- Negative terminal of a battery bay for AA cells. It holds a coil spring that touches the cell, and brings the current out to two soldered wires.
- Dimensions are from the cell's axis, up being away from the bay's opening.
- Slot in the plastic end wall: closed end 5 mm up, 10.0 mm wide and 0.5 mm thick there, growing to 10.2 mm wide and 0.7 mm thick at its mouth 5.5 mm down. Toward the cell the slot is open over its middle, at least 8.1 mm wide from the mouth up to the roof, which leaves room for the spring; lips hold only the plate's edges. The plate is pushed in from the mouth and must stay by itself.
- Window in the bay's roof above the slot: 3.0 mm wide; the roof's upper face is 8.6 mm up. The wires are on that side.
- Coil spring: 5.1 mm inside, 6.1 mm outside, centred on the cell's axis, pressing with 4 to 6 N toward the wall.
- Current: 0.5 A normally, 1.6 A at most.
- 100,000 a year; it must take solder and resist leaking cells for a while.

Flat strip suits a narrow slot, and 0.4 mm mild steel slides into the 0.5 mm gap. It is stamped in one die and nickel plated, for solder and against corrosion. The wall behind takes the spring's push, so the plate needs no stiffness of its own.

The body is 10 mm square. Its upper part is 9.6 mm wide and enters freely. Near the lower edge two barbs make it 10.25 mm, a little wider than the slot there, so they bite as the plate reaches its seat.

A drawn collar, 5.0 mm outside and 0.8 mm high, centres the coil in its 5.1 mm bore while it is soldered.

The tag is 2.6 mm wide and passes the roof's window with 0.2 mm a side. It is 6.5 mm long, so 2.9 mm stands above the roof, with a 1 mm hole for the wires.

The part in CadQuery (millimetres):

```python
"""Minus contact. The origin is on the cell's axis, on the plate's back; x runs across the bay, y is the brief's up, and z points toward the cell."""

import cadquery as cq

PLATE_T, PLATE_W, PLATE_R = 0.4, 10, 0.8
BARB, BARB_AT = 0.125, 3
TAG_W, TAG_L, TAG_HOLE = 2.6, 6.5, 1
COLLAR_D, COLLAR_H = 4.6, 0.8


def plate_outline():
    """Corners (x, y, radius): a barb on each edge bites the slot."""
    x, y = PLATE_W / 2, PLATE_W / 2
    half = [
        (x + BARB, -y, 0.3),
        (x + BARB, BARB_AT - y, 0.3),
        (x - 0.2, BARB_AT - y + 1.5, 0.3),
        (x - 0.2, y, PLATE_R),
        (TAG_W / 2, y, 0.4),
        (TAG_W / 2, y + TAG_L, PLATE_R),
    ]
    return [*half, *[(-u, v, r) for u, v, r in reversed(half)]]


corners = plate_outline()
plate = cq.Workplane("XY").polyline([c[:2] for c in corners]).close().extrude(PLATE_T)
for x, y, r in corners:
    plate = plate.edges(cq.selectors.NearestToPointSelector((x, y, PLATE_T / 2))).fillet(r)

tag_hole = (
    cq.Workplane("XY")
    .center(0, PLATE_W / 2 + TAG_L - TAG_W / 2)
    .circle(TAG_HOLE / 2)
    .extrude(PLATE_T)
)
collar = (
    cq.Workplane("XY")
    .workplane(offset=PLATE_T)
    .circle((COLLAR_D + PLATE_T) / 2)
    .extrude(COLLAR_H)
)
bore = cq.Workplane("XY").circle(COLLAR_D / 2).extrude(PLATE_T + COLLAR_H)

result = plate.cut(tag_hole).union(collar).cut(bore)
```
